Four identical gearboxes drive a toy robot. Each is a case in two halves, and this is the upper half. It must locate the upper ends of all shafts and half of the motor.

Origin: the output axis, in the plane where the halves meet. x runs to the motor, z up.
- Output: a 3 mm turning shaft at x = 0; its gear and clutch reach z = 7.1.
- Gears on still 2 mm pins at x = 10.5, 21 and 31.5. They reach z = 6.9, 4.2 and 0.8; the pins reach z = 8.
- Gears are up to 18.1 mm across.
- Motor: can 25 long, 20 wide and 15 high, from x = 44.8. Round hubs: 6.15 mm wide and 1.7 mm long in front, 10 mm wide and 2.3 mm long behind. The 2 mm shaft ends 3.6 mm behind the can.
- The toy's ribs clasp the case between x = 40 and 54, at 11.7 mm to each side and at z = 9.2.
- A 5 mm boss of the toy holds three of the four cases at x = 76.5.
- The fourth has no boss there. A rib clasps its nose at x = -0.8, 10.1 mm to each side, and ribs at its two ends, at x = -10.2 and 71.4, keep it from sliding.
- The other three are not held quite alike. On one, a 2.4 mm peg enters the top at x = -5.5, down to z = 7.9. On the two in the legs, ribs of the foot bear on round lugs, 4.6 mm wide, at x = 9.8 and 12.4 mm to each side.
- Output torque: up to 70 N mm at 76 rpm.

Make 400,000 a year.

With 400,000 a year and many seats to align, the lid is one injection moulding in ABS. All bearings then come from the same tool and keep their distances.

The shell is 9.2 mm high with 1.3 mm side walls and a 1.5 mm top, so it fits the clasping ribs. Bosses come down to 0.2 mm above each gear and limit its play. Their blind holes, 2.04 mm wide, take the pins and end at z = 8.2, which leaves 1 mm of plastic outside. The output shaft runs in a 3.12 mm hole, 1.9 mm long. At 76 rpm that needs no separate bearing.

Half-round seats hold both hubs of the motor, and a rib stands before its front face. An ear with half of a 5.4 mm-wide eye's thickness, 1.5 mm, goes round the toy's boss. A slot in it clears the rear end of the motor's shaft. A 2.55 mm hole in the top, at x = -5.5, takes the toy's peg.

Two lugs beside the output take screws, close to the highest tooth forces. Two small holes near the motor register the halves.

The part in CadQuery (millimetres):

```python
"""Gearbox lid."""

from math import radians, tan

import cadquery as cq

DRAFT = 0.6  # ribs, bosses and bores
GAP = 0.15  # round a piece that is trapped between shells
DEEP = 50  # further than any skin stands from its seam

BIG_BOSS, SMALL_BOSS, SMALL_D = 5, 4.2, 2.2  # pan-head tapping screws
MODULE = 0.5
PINION_TEETH = 10
WHEEL_TEETH = 32
GEAR_STEP = MODULE * (PINION_TEETH + WHEEL_TEETH) / 2
THIRD_X, SECOND_X, CROWN_X = GEAR_STEP, 2 * GEAR_STEP, 3 * GEAR_STEP
SECOND_Z, THIRD_Z, OUTPUT_Z = -1.5, 1.2, 3.7  # undersides
GEAR_WIDTH = 2
PINION_WIDTH = 3.7
OUTPUT_WIDTH = 3.2
CROWN_TOP = 0.8
MOTOR_X = 44.8
MOTOR_LENGTH = 25
MOTOR_NOSE_D = 6.15
MOTOR_HEEL = (10, 2.3)
CASE_WALL, CASE_FLOOR, CASE_HALF, NOSE_R, CASE_R, CASE_END = 1.3, 7.7, 9.2, 10.1, 11.7, 71.2
EAR_X, EAR_HALF, PEG_X = 76.5, 1.5, -5.5
CASE_LUGS, CASE_PEGS = [(9.8, 12.4), (9.8, -12.4)], [(41.3, 8.9), (41.3, -8.9)]
SHAFT_D = 2
OUTPUT_D = 3
END_PLAY = 0.2
FLOOR = 1.8  # under the head of a screw


def cone(x, y, d, z0, z1, draft=DRAFT):
    """Round, d across at z0, and wider toward z1 by the draft."""
    far = d / 2 + (z1 - z0) * tan(radians(draft))
    return cq.Workplane(obj=cq.Solid.makeCone(d / 2, far, z1 - z0, cq.Vector(x, y, z0)))


def cylinder(x, y, d, z0, z1):
    return cq.Workplane("XY", origin=(x, y, z0)).circle(d / 2).extrude(z1 - z0)


def rod(x0, x1, d):
    """Round, along the axis of the motor."""
    return cq.Workplane("YZ", origin=(x0, 0, 0)).circle(d / 2).extrude(x1 - x0)


def case_body(less, height):
    """The outline of the case, less a wall, with its draft."""
    nose, wide, end = NOSE_R - less, CASE_R - less, CASE_END - less
    return (
        cq.Workplane("XY")
        .moveTo(end, wide)
        .lineTo(32, wide)
        .lineTo(25, nose)
        .lineTo(-0.2, nose)
        .tangentArcPoint((-nose, 0.2), relative=False)
        .lineTo(-nose, -0.2)
        .tangentArcPoint((-0.2, -nose), relative=False)
        .lineTo(25, -nose)
        .lineTo(32, -wide)
        .lineTo(end, -wide)
        .close()
        .extrude(height, taper=DRAFT)
    )


ear = (
    cq.Workplane("XY")
    .polyline([
        (CASE_END - 1, -10), (EAR_X + 2, -4), (EAR_X + 4.2, -1.5),
        (EAR_X + 4.2, 1.5), (EAR_X + 2, 4), (CASE_END - 1, 10),
    ])
    .close()
    .extrude(EAR_HALF)
)

# A round lug for a screw, its neck, and a rib along the wall
lug_x, lug_y = CASE_LUGS[0]
lug_r = SMALL_BOSS / 2 + 0.2
neck_y0 = NOSE_R + 0.2
rib_y0, rib_y1 = lug_y * 0.75, NOSE_R + 0.9
lug = cq.Workplane("XY").moveTo(lug_x, lug_y).circle(lug_r).extrude(FLOOR, taper=DRAFT)
lug = lug.union(
    cq.Workplane("XY")
    .moveTo(lug_x, (neck_y0 + lug_y) / 2)
    .rect(2 * (lug_r - 0.1), lug_y - neck_y0)
    .extrude(FLOOR, taper=DRAFT)
)
lug = lug.union(
    cq.Workplane("XY")
    .moveTo(lug_x, (rib_y0 + rib_y1) / 2)
    .rect(16, rib_y1 - rib_y0)
    .extrude(FLOOR, taper=DRAFT)
)

skin = case_body(0, CASE_HALF).union(ear).union(lug).union(lug.mirror("XZ"))

# Each gear turns, greased, on a still pin between two bosses: x, and the height of the boss's face.
height = GEAR_WIDTH + PINION_WIDTH + END_PLAY
seats = [(THIRD_X, THIRD_Z + height), (SECOND_X, SECOND_Z + height), (CROWN_X, CROWN_TOP + END_PLAY)]
pin_top = 8.2
thrust = OUTPUT_Z + OUTPUT_WIDTH + 2 * END_PLAY

# The room inside the shell, less its ribs and bosses
grow = DEEP * tan(radians(DRAFT))
motor_rib = (
    cq.Workplane("XZ")
    .polyline([
        (MOTOR_X - 1.5, 0), (MOTOR_X - 0.15, 0),
        (MOTOR_X - 0.15 + grow, DEEP), (MOTOR_X - 1.5 - grow, DEEP),
    ])
    .close()
    .extrude(12, both=True)
)
room = case_body(CASE_WALL, CASE_FLOOR).cut(motor_rib).cut(cone(0, 0, 5.4, thrust, DEEP))
for x, z in seats:
    room = room.cut(cone(x, 0, 3.9, z, 8.5, 0.5))
for x, y in CASE_PEGS:
    room = room.cut(cone(x, y, 3.4, 0, DEEP))

shell = skin.cut(room)

# the two hubs of an FA-130 motor, and the rear end of its shaft
motor_end = MOTOR_X + MOTOR_LENGTH
heel_end = motor_end + MOTOR_HEEL[1] + GAP
shell = shell.cut(rod(MOTOR_X - 2, MOTOR_X + 1, MOTOR_NOSE_D + GAP))
shell = shell.cut(rod(motor_end - 1, heel_end, MOTOR_HEEL[0] + GAP))

# The well in the ear
well = cylinder(EAR_X, 0, BIG_BOSS + 0.4, 0, EAR_HALF).union(
    cq.Workplane("XY")
    .moveTo((heel_end + EAR_X) / 2, 0)
    .rect(EAR_X - heel_end, 2.8)
    .extrude(EAR_HALF)
)
shell = shell.cut(well)

# Holes for the output shaft, the peg, the pins, the screws and the pegs of the base
shell = shell.cut(cylinder(0, 0, OUTPUT_D + 0.12, thrust, CASE_HALF))
shell = shell.cut(cylinder(PEG_X, 0, 2.55, CASE_FLOOR, CASE_HALF))
for x, z in seats:
    shell = shell.cut(cylinder(x, 0, SHAFT_D + 0.04, z, pin_top))
for x, y in CASE_LUGS:
    shell = shell.cut(cylinder(x, y, SMALL_D + 0.2, 0, FLOOR))
for x, y in CASE_PEGS:
    shell = shell.cut(cylinder(x, y, 1.45, 0, 1.8))

result = shell
```
